A height-adjustable armrest slides on an upright post. This part connects the post to the bar that carries the pad and the hand grip. Measure from the post's axis.

- The post is 28 mm square stainless steel and ends under this part.
- The bar is a 30 mm square steel tube running toward the head. Its nearer side face is 42 mm inward, and its foot end is 14 mm toward the feet. Its top is 20 mm above the post's end.
- A pad lies on the bar and overhangs it, so nothing may stand above the bar's top.
- At the lowest setting this part rests on the sleeve that guides the post. The sleeve's bore is 29 mm square.
- A patient pushes down with 800 N on the grip, 472 mm toward the head and 57 mm inward.
- Left and right armrests mirror each other. 720 pieces a year; hands touch it.

The grip's long reach twists this part: 800 N × 0.472 m = 378 N m must pass from the bar's side into the post. A thick flat plate does that in little height, and turned over it serves the other armrest too.

It is laser-cut from 20 mm stainless 304, which matches the post and needs no coating where it rests on the sleeve. Both joints are welded. The sleeve leaves only 0.5 mm round the post, so a fillet there would hold the plate up: the post's end is bevelled for a full groove weld, which is dressed flush with the post's faces. The seam along the bar's top is dressed flush too, to clear the pad.

The plate runs 100 mm along the bar, which spreads the moment over a long weld. It narrows toward the post. Level with the post's inner face it is still 69 mm wide, and the shear is 378 N m / (0.27 × 69 × 20²) = 51 MPa. That equals 88 MPa in tension, against a yield of about 210.

Its foot edge is flush with the post and the bar's end. The outer edge is flush with the post, and its head-side corner is rounded to 10 mm for hands and clothing. The outer corner at the foot end is rounded to 1.5 mm, like the post's edge below it: a larger radius would leave the post's corner standing out. Laser cutting leaves the plate's edges sharp, where hands touch them, so they are chamfered by 1 mm. Both faces have the chamfer, as either may lie on the post, and there the groove weld fills it. Only the edges along the bar stay square, for their welds.

The part in CadQuery (millimetres):

```python
"""Armrest bracket. Joins the post's top to the side of the bar. Its origin lies on the post."""

import cadquery as cq

ARM_Y = 382
ARM_POST = 28
ARM_BRACKET_T = 20
ARM_BAR = 30
ARM_BRACKET = 100
ARM_BAR_Y = 325
BAR_CORNER = 1.5  # the post's own edges
EDGE_BREAK = 1

half, bar = ARM_POST / 2, ARM_Y - ARM_BAR_Y - ARM_BAR / 2
plate = (
    cq.Workplane("XY")
    .polyline([(half, bar), (half - ARM_BRACKET, bar), (-half - 10, -half), (half, -half)])
    .close()
    .extrude(ARM_BRACKET_T)
)
plate = plate.edges("|Z").edges("<Y").edges("<X").fillet(10)
plate = plate.edges("|Z").edges(">X").edges("<Y").fillet(BAR_CORNER)
plate = plate.faces("|Z").edges("not >Y").chamfer(EDGE_BREAK)  # all but the two edges along the bar

result = plate
```
